A toy robot shakes its head by a linkage. An upright shaft turns steadily at 74 rpm; this piece sits on its upper end and drives a link.

1. The head must swing 25° or more to each side and the shaft must turn right round. The link is 32 mm long between holes, the lever on the neck 16 mm. The neck's axis is 8 mm to the side of the shaft and 28 mm in front of it. Lengths follow an 8 mm grid.
2. Heights count down from the link's underside. The link sweeps over the shaft, whose end is at 0.2 mm. Gears turn below 5.7 mm.
3. The shaft is a cross axle, 4.7 mm over the tips, arms 1.8 mm.
4. The link's pivot pin snaps into this piece, in a 4.9 mm hole. Its lips are 5.5 mm wide and lie between 3.25 and 3.9 mm.
5. If a child holds the head, the shaft gives up to 150 N mm.

50,000 a year; fitted by hand.

The throw comes first. Shaft and neck are 29.1 mm apart. With 8 mm the head swings 33° to each side. The next grid step, 16 mm, would lock, because 16 + 32 is more than 16 + 29.1.

Between link and gears there are 5.7 mm. A flat arm 3.8 mm thick sits in the upper part, 0.2 mm under the link and 1.7 mm above the gears. Its pin hole has a recess 0.8 mm deep, where the pin's lips spread without standing out below.

A cross hole at the root takes the torque on its flanks and grips two of the axle's tips by 0.1 mm. The arm is 7.4 mm wide, which leaves 1.3 mm beside the hole. With the head held, 150 N mm there give about 6 MPa, with a section modulus of 25 mm³. ABS stands about 40 MPa. It is injection moulded, parted through the middle, without slides.

The model, in CadQuery:

```python
"""Head crank. Thin arm with an axle hole at its root and a pin hole at its end

The origin is on the shaft's axis, in the middle of the arm's thickness, 2.1 mm below the link's underside; z points up.
"""

import cadquery as cq

U = 8  # hole and stud pitch
GAP = 0.1  # each element stays this far inside its cell of the grid
THIN = U / 2 - 2 * GAP  # along the holes
BEAM_H = 7.4
HOLE_D, RECESS_D, RECESS, HOLE_EASE = 4.9, 6.2, 0.8, 0.2
AXLE_D, AXLE_ARM, FLANK_PLAY = 4.7, 1.8, 0.04
GRIP = 0.1  # interference of the friction fits; pins and axle holes bear on slit ends or on two sides only, so that a hand can join them
DRAFT = 0.6
HEAD_CRANK = U


def arms(width, d_along, d_across):
    along = cq.Workplane("XY").rect(U, width).extrude(U, both=True)
    along = along.intersect(cq.Workplane("XY").circle(d_along / 2).extrude(U, both=True))
    across = cq.Workplane("XY").rect(width, U).extrude(U, both=True)
    across = across.intersect(cq.Workplane("XY").circle(d_across / 2).extrude(U, both=True))
    return along.union(across)


def cross():
    """An axle hole. It grips two of the axle's tips and springs oval; its flanks carry the torque."""
    return arms(AXLE_ARM + FLANK_PLAY, AXLE_D - GRIP, AXLE_D + GAP)


def pin_hole(thickness):
    """The standard pin hole, with a recess for collar or lip at each end."""
    floor = thickness / 2 - RECESS
    half = [(HOLE_D / 2, floor - HOLE_EASE), (HOLE_D / 2 + HOLE_EASE, floor), (RECESS_D / 2, floor), (RECESS_D / 2 + 0.02, thickness / 2 + GAP), (0, thickness / 2 + GAP)]
    profile = half + [(r, -z) for r, z in reversed(half)]
    return cq.Workplane("XZ").polyline(profile).close().revolve(360, (0, 0, 0), (0, 1, 0))


length = HEAD_CRANK

result = (
    cq.Workplane("XY")
    .center(length / 2, 0)
    .slot2D(length + BEAM_H, BEAM_H)
    .extrude(THIN / 2, both=True, taper=DRAFT)
    .cut(pin_hole(THIN).translate((length, 0, 0)))
    .cut(cross())
)
```
